Behind a drone's pusher propeller the crankshaft ends in a bare stud and four screw heads. Give it a streamlined cap that stays on at 7,500 rpm.

Datum: the rear face of the propeller's clamp plate, z aft.

- Clamp plate: 48 mm across; the cap seats on it.
- Four M5 cap screws on a 29 mm circle; heads 8.5 mm across and 5 mm high.
- Stud: M10 × 1.5, ending at z 27, threaded over its last 22 mm.

The engine fires unevenly and kicks back when it stops, so a thread alone will work loose. The shaft's end may reach 90 °C, and fuel and oil mist settle there. The cap comes off whenever the propeller is changed, with hand tools. Keep it light and running true. Sixty a year.

Running true decides the process: the cap is turned, so thread, seat and outside share one axis. Acetal is light, cuts cleanly, and isn't harmed by fuel or oil. The shaft's 90 °C is near its limit for long running, so that needs watching in tests.

It is 48 mm across, to match the clamp plate, and 59 mm long, with a round nose of 5 mm radius. A recess of 41 mm, 7 mm deep, clears the screw heads by at least 1.7 mm and leaves a 3.5 mm rim on the plate.

The M10 thread begins behind the recess and is tapped to z 29, just past the stud's end, so about 20 mm of it is engaged. Against kick-back an M4 set screw enters from the side at z 16 and presses on the stud.

The base is bored and tapped first. Then the part is screwed on an M10 stub, with its rim against the stub's shoulder as it will sit on the plate, and the outside is turned. The rim itself is too short and thin to be held in a chuck. The set screw's hole is drilled last.

CAD program (build123d, mm):

```python
"""Spinner. Screws on the crankshaft's stud, over the propeller's screws; Z from its base."""

import math
from build123d import *

SPINNER, SPINNER_NOSE, SPINNER_BORE, SPINNER_THREAD = (48, 59), 5, (41, 7), (10, 22)
SPINNER_LOCK_Z, SPINNER_LOCK = 16, (4, 16)
BOTTOM = (Align.CENTER, Align.CENTER, Align.MIN)


def spinner_outline():
    """A flank that is tangent to the rim and to the round nose."""
    r, length, rim = SPINNER[0] / 2, SPINNER[1], SPINNER_BORE[1]
    turn = 2 * math.atan2(r - SPINNER_NOSE, length - rim - SPINNER_NOSE)
    shoulder = (SPINNER_NOSE * math.cos(turn), length - SPINNER_NOSE * (1 - math.sin(turn)))
    with BuildSketch() as outline:
        with BuildLine():
            Polyline((0, length), (0, 0), (r, 0), (r, rim))
            TangentArc((r, rim), shoulder, tangent=(0, 1))
            TangentArc((0, length), shoulder, tangent=(1, 0))
        make_face()
    return outline.sketch


def tapped(d, pitch, depth):
    """A blind tapped hole from z = 0 up, with the drill's run-on and point."""
    core, drilled_to = (d - pitch) / 2, depth + 3 * pitch
    with BuildPart() as hole:
        with BuildSketch(Plane.XZ):
            Polygon((0, 0), (d / 2, 0), (d / 2, depth), (core, depth), (core, drilled_to), (0, drilled_to + core / math.tan(math.radians(59))), align=None)
        revolve(axis=Axis.Z)
    return hole.part


with BuildPart() as spinner:
    revolve(Plane.XZ * spinner_outline(), Axis.Z)
    Cylinder(SPINNER_BORE[0] / 2, SPINNER_BORE[1], align=BOTTOM, mode=Mode.SUBTRACT)
    add(tapped(SPINNER_THREAD[0], 1.5, SPINNER_BORE[1] + SPINNER_THREAD[1]), mode=Mode.SUBTRACT)
    with Locations(Plane.YZ.shift_origin((0, 0, SPINNER_LOCK_Z))):  # M4, for the set screw that locks it on the stud
        Cylinder(SPINNER_LOCK[0] / 2, SPINNER[0] / 2, align=BOTTOM, mode=Mode.SUBTRACT)

result = spinner.part
```
